This neck joins the camera head to its tilt arm and hides the lead between them. Datum is the arm's top face, on the pan axis; x is right, y forward.

The arm lies off to the left: its top is 8 mm wide, centred at x = -31, and 34 mm deep, with two M3 threads at y = ±8. The head's underside is level at 41 mm, with a 74 x 64 mm flange and M3 screws coming down at (±34, ±26). It weighs about 0.4 kg.

A 3 mm lead comes up through a grommet for an 8 mm hole at (13, 9) and enters the head at (8, -15). The head's grommet hangs 1.5 mm below its flange and is 10.4 mm across. Someone must be able to reach in and draw the lead up; a 52 x 26 mm sheet cover closes that opening. Rain, knocks. 400 a year.

The load comes down one side only, so I want a closed box for stiffness, not a bracket. It is milled from a 6061 block, hollowed from the top, with 2 mm walls and a 3 mm floor. The lower part is 38 mm deep and reaches from x = -36.5, over the arm, to 25. There it flares out to a 74 x 64 mm flange, 6 mm thick, that matches the head's.

The head's screws go into M3 threads through that flange. Two clearance holes in the floor take the arm's screws, put in from above before the head goes on. Shallow pockets, 4 mm deep, widen the mouth to front and back. The back one makes room for the head's grommet; the front one saves about 6 g.

In the front wall a 14 mm hole lets a hook guide the lead. Four M2.5 threads round it hold the cover. The outside is tumbled and painted.

The model, in build123d:

```python
"""Camera neck."""

from functools import cache
from build123d import *

RIGHT = (1, 0, 0)
FORE = (0, 1, 0)
DOWN = (0, 0, -1)
UP = (0, 0, 1)
SIDES = (-1, 1)
CUT = Mode.SUBTRACT
CLEAR = {2: 2.4, 2.5: 2.9, 3: 3.4, 4: 4.5, 5: 5.5, 6: 6.6}


def grid(us, vs):
    return [(u, v) for u in us for v in vs]


NECK_Z = 256
HEAD_Z = 297
PAN_PORT = (13, 0)
NECK_SCREWS, HEAD_SCREWS, HEAD_FLANGE = grid((-31,), (-8, 8)), grid((-34, 34), (-26, 26)), 37
NECK_COVER_AT = (-3, 17)
NECK_COVER_SCREWS = grid((-21, 21), (-9.5, 9.5))


def square_to(axis, at):
    """The sketch plane across an axis; its coordinates are the other two, in the order x, y, z."""
    return {"x": Plane.YZ.offset(at), "y": Plane.XZ.offset(-at), "z": Plane.XY.offset(at)}[axis]


def spots(axis, at, points):
    return [square_to(axis, at).from_local_coords(p) for p in points]


def facing(way, at, points):
    """Places on the face at that coordinate, with z along way."""
    axis = "xyz"[[abs(c) for c in way].index(1)]
    return [Plane(p, z_dir=way).location for p in spots(axis, at, points)]


def prism(sketch, axis, start, end, mode=Mode.ADD):
    extrude(square_to(axis, start) * sketch, amount=end - start, dir={"x": RIGHT, "y": FORE, "z": UP}[axis], mode=mode)


def panel(us, vs, r=0):
    with BuildSketch() as outline:
        with Locations((sum(us) / 2, sum(vs) / 2)):
            Rectangle(abs(us[1] - us[0]), abs(vs[1] - vs[0]))
        if r:
            fillet(outline.vertices(), r)
    return outline.sketch


def figure(corners):
    """A polygon through (u, v) or (u, v, corner radius)."""
    points = [c[:2] for c in corners]
    turning = sum(a[0] * b[1] - a[1] * b[0] for a, b in zip(points, points[1:] + points[:1]))
    with BuildSketch() as outline:
        Polygon(*(points if turning > 0 else points[::-1]), align=None)
        for u, v, r in (c for c in corners if len(c) == 3):
            fillet(outline.vertices().sort_by_distance((u, v, 0))[0], r)
    return outline.sketch


def pad(xs, ys, zs, r=0):
    prism(panel(xs, ys, r), "z", *zs)


def pocket(xs, ys, zs, r=0):
    prism(panel(xs, ys, r), "z", *zs, CUT)


def about(half, middle=0):
    return middle - half, middle + half


def spun(profile):
    with BuildPart() as solid:
        revolve(Plane.XZ * figure(profile), Axis.Z)
    return solid.part


def bored(places, *steps, lead=0):
    """Stepped holes (diameter, depth) into the faces at those places."""
    profile, top = [(0, 0), (steps[0][0] / 2 + lead, 0)], lead
    for d, depth in steps:
        profile += [(d / 2, -top), (d / 2, -depth)]
        top = depth
    tool = spun(list(dict.fromkeys(profile + [(0, -top)])))
    add([place * tool for place in places], mode=CUT)


def bevel(part, axis, end, size):
    chamfer(part.faces().sort_by(axis)[end].outer_wire().edges(), size)


@cache
def make_camera_neck():
    height, (x, z) = HEAD_Z - NECK_Z, NECK_COVER_AT
    with BuildPart() as neck:
        prism(figure([(-36.5, -19, 5), (HEAD_FLANGE, -19), (HEAD_FLANGE, 19), (-36.5, 19, 5)]), "z", 0, height - 6)
        bevel(neck, Axis.Z, 0, 1.5)
        prism(figure([(-40, 0), (25, 0, 3), (25, 18, 14), (HEAD_FLANGE, height - 6), (-40, height - 6)]), "y", *about(19), Mode.INTERSECT)  # it flares into the flange
        pad(about(HEAD_FLANGE), about(32), (height - 6, height), 3)
        pocket((-34.5, 23), about(17), (3, height), 5.2)
        for s in SIDES:  # the back one makes room for the head's grommet, the front one saves weight
            pocket((-28, 22), (s * 5, s * 29), (height - 4, height), 5.2)
        bored(facing(DOWN, 0, NECK_SCREWS), (CLEAR[3], 3))
        bored(facing(UP, height, HEAD_SCREWS), (3, 6))
        bored(facing(DOWN, 0, [(PAN_PORT[0], 9)]), (8, 3))
        bored(facing(FORE, 19, [NECK_COVER_AT]), (14, 2))  # the head's lead is drawn up by this hole
        bored(facing(FORE, 19, [(x + u, z + v) for u, v in NECK_COVER_SCREWS]), (2.5, 3))
    return neck.part


result = make_camera_neck()
```
